Design the conductor that holds a breaker's fixed contact tip, feeds it from the trip coil, and leads the arc to the splitter plates.

Datum: the moving contact's pivot; x towards the plates, y to the front, z from mid-plane.

- Tip: 3 × 3 × 0.8 mm, working face at x = 2.5, centred at y = -19. It is pressed with 3.9 N.
- Case slot behind the tip: x = 3.25 to 4.35, y = -20 to -16.9.
- Chamber roof: a wall from x = 5.3 onward, y = -17.65 to -16.4. The coil is above it, the plates below.
- Coil lead: 1.8 mm wire along x from 11 to 13, axis at y = -14.1, z = -4.4.
- Plates: x = 9.5 to 22.5, the top one's upper face at y = -19.7.
- Side guides below the roof at z = ±3.1.

16 A continuous, 6 kA to break. 2,000,000 a year.

One copper strip does all three jobs, so there is no joint between the tip's seat and the arc horn. It is 6 mm wide and 1 mm thick: 16 A / 6 mm2 = 2.7 A/mm2, and it fits the 1.1 mm slot and the side guides.

The tip sits on a flat about 5.2 mm long, with the case wall behind it taking the contact force. Below the tip the strip folds back on itself and climbs to run over the plates. The arc can leave the tip round a smooth bend instead of burning on an edge. The horn lies 1.0 mm above the top plate and reaches its far end.

The upper end turns over the chamber roof to the coil. The lead's near side is 3.5 mm off the mid-plane and the strip's edge only 3 mm, so an ear extends to 5.5 mm and lies under the full wire.

Copper ETP is stamped and bent in one thickness, with inside radii of 1 mm.

The model, in build123d:

```python
"""Fixed contact. The moving contact's pivot is at x = -7.5, y = 48 here; the axes point as in the brief."""

from build123d import *

FIXED, FIXED_T, FIXED_W, FIXED_EAR = [(5.5, 32.5), (-3.7, 32.5), (-3.7, 20.5), (2, 29.8), (15, 29.8)], 1, 6, (1.5, 5.5, -5.5)
STRAP_R = 1


def rect(x0, x1, y0, y1, mode=Mode.ADD):
    Polygon((x0, y0), (x1, y0), (x1, y1), (x0, y1), mode=mode)


def strip(line, t, width, r):
    """A strip bent along a centre line, with inner radius r."""
    with BuildPart() as bent:
        with BuildLine() as path:
            FilletPolyline(*line, radius=r + t / 2)
        with BuildSketch(Plane(path.wire() @ 0, x_dir=(0, 0, 1), z_dir=path.wire() % 0)):
            Rectangle(width, t)
        sweep(path=path.wire())
    return bent.part


line = FIXED
t = FIXED_T
width = FIXED_W
ear = FIXED_EAR
y = FIXED[0][1]

with BuildPart() as piece:
    add(strip(line, t, width, STRAP_R))
    with BuildSketch():
        rect(ear[0], ear[1], y - t / 2, y + t / 2)
    extrude(amount=ear[2])

result = piece.part
```
